Three planets of a gear stage turn on pins, and this part collects their drive and passes it to the sun of the next stage. It has no bearing: it floats, centred only by the gears, with 0.5 mm of travel each way along the axis.

Take the face towards the planets as datum. The pins stand on it at 36 mm radius, 120° apart, with hardened 12.04 mm spigots; 26 mm thrust washers run on the face round them. The next sun has 19 teeth, module 1, 20°, with its tips turned to 20.04 mm where it enters, and it ends flush with the datum. A fixed ring gear of 105.4 mm bore surrounds everything. Pins of the next stage end 12 mm beyond the datum, on the far side.

Each pin pushes with 184 N, 20 N m in all, at 360 rpm, in both directions, in oil. 2,500 a year.

The loads are small, but three pins and a sun must stay true to one another, so I choose a plain disc of C45 turned from bar. At 99 mm diameter it clears the ring by 3.2 mm all round and leaves 7.5 mm outside each pin hole. At 10 mm thick it stays 2 mm from the next stage's pins, or 1.5 mm at the end of its float.

The sun's own teeth serve as the spline. A 19-tooth hole is broached right through, 0.04 mm tight on the tips and about 0.02 mm on the flanks, so that carrier and sun float as one and don't rattle when the drive reverses. The torque puts 2.1 kN on 19 flanks, 10 mm long and 1 mm high, which is about 11 MPa.

The three 12 mm pin holes are finished in one setting, because their spacing decides how evenly the planets share the load. The pins press in.

The part in OpenSCAD (millimetres):

```openscad
// First carrier. Its origin is in the face that the planets run on.

$fn = 180;

MODULE = 1;
PRESSURE_ANGLE = 20;
THINNING = 0.06;
PLANETS = 3;
SUN_TEETH = [37, 19];
PLANET_TEETH = 35;
CARRIER_D = 99;
CARRIER_T = 10;
PIN_SPIGOT = 12;
CHAMFER = 0.5;
eps = 0.01;

function polar(radius, angle) = radius * [cos(angle), sin(angle)];

// An involute spur outline with a tooth on +X.
module gear(teeth, addendum = 1, dedendum = 1.25, thinning = THINNING, steps = 4) {
    pitch = MODULE * teeth / 2;
    base = pitch * cos(PRESSURE_ANGLE);
    tip = pitch + addendum * MODULE;
    root = pitch - dedendum * MODULE;

    function involute(r) = let (a = acos(base / r)) tan(a) * 180 / PI - a;

    // Half the angle that a tooth spans at a radius
    function half(r) = (PI * MODULE / 2 - thinning) / (2 * pitch) * 180 / PI
        + involute(pitch) - involute(max(r, base));

    gap = 360 / teeth - 2 * half(root);

    polygon([
        for (k = [0 : teeth - 1])
            let (middle = k * 360 / teeth)
            each [
                for (i = [0 : steps])
                    let (r = root + (tip - root) * i / steps)
                    polar(r, middle - half(r)),
                for (i = [1 : steps - 1])
                    polar(tip, middle + half(tip) * (2 * i / steps - 1)),
                for (i = [0 : steps])
                    let (r = tip - (tip - root) * i / steps)
                    polar(r, middle + half(r)),
                for (i = [1 : steps - 1])
                    polar(root, middle + half(root) + gap * i / steps)
            ]
    ]);
}

module carrier_rim() {
    r = CARRIER_D / 2;
    t = CARRIER_T;
    rotate_extrude()
        polygon([
            [0, -t], [r - CHAMFER, -t], [r, CHAMFER - t],
            [r, -CHAMFER], [r - CHAMFER, 0], [0, 0]
        ]);
}

module carrier() {
    difference() {
        carrier_rim();

        translate([0, 0, -CARRIER_T - eps])
            linear_extrude(CARRIER_T + 2 * eps)
                gear(SUN_TEETH[1], 0.5, 0.5, THINNING + 0.02);

        for (k = [0 : PLANETS - 1])
            rotate([0, 0, k * 360 / PLANETS])
                translate([MODULE * (SUN_TEETH[0] + PLANET_TEETH) / 2, 0, -CARRIER_T - eps])
                    cylinder(d = PIN_SPIGOT, h = CARRIER_T + 2 * eps);
    }
}

carrier();
```
